An upright elbow housing turns a forearm on two bearings; this part holds one of them at each end.
- Bearing: sealed spherical roller, 55 × 100 × 31 mm, put in from the housing's outer end. Its outer ring may be backed down to 90 mm in diameter.
- Housing: square steel tube, 120 mm outside, 2.5 mm wall. Over both parts it measures 550 mm.
- A 55 mm spindle passes through.
- Load on each bearing: 3.6 kN sideways. The upper one also carries 1.5 kN downward.
- Side plates, brake lugs and a stop bracket are welded to the outer faces, flush with the tube.
- 80 a year.

The tube's 2.5 mm wall can't seat a bearing, so each end gets a solid block with the tube's own outline, 120 mm square with 5 mm corners. Side plates and lugs then lie flat across tube and block.

Depth follows from the bearing: 31 mm of seat plus a 4 mm shoulder makes 35. The shoulder is open to 90 mm, which backs the outer ring only. Round the 100 mm seat at least 10 mm of steel is left, so it stays stiff where brackets are welded on.

S355 welds readily to the tube. The block is sawn from square billet and drilled. The seat itself is bored only in the welded housing, because weld shrinkage would pull a finished bore out of round and out of line. It is 0.02 mm under the bearing's size for a light press, with a 0.5 mm lead-in. Both ends use the same block, turned over.

The part in CadQuery (millimetres):

```python
"""Elbow block."""

import cadquery as cq

CORNER = 2  # outer radius of a hollow section, in walls
EDGE = 0.5
N7 = 0.02
ELBOW_TUBE = (120, 120, 2.5)
ELBOW_BEARING = (55, 100, 31)
ELBOW_BLOCK_T, ELBOW_SEAT, ELBOW_SHOULDER = 35, ELBOW_BEARING[2], 90
section = ELBOW_TUBE
thick = ELBOW_BLOCK_T
seat_d = ELBOW_BEARING[1]
seat = ELBOW_SEAT
shoulder = ELBOW_SHOULDER

block = (
    cq.Workplane("XY")
    .box(section[0], section[1], thick, centered=(True, True, False))
    .edges("|Z")
    .fillet(CORNER * section[2])
    .faces(">Z")
    .workplane()
    .cboreHole(shoulder, seat_d - N7, seat)
)
block = (
    block.faces(">Z")
    .edges("%CIRCLE")
    .edges(cq.selectors.RadiusNthSelector(-1))
    .chamfer(EDGE)
)

result = block
```
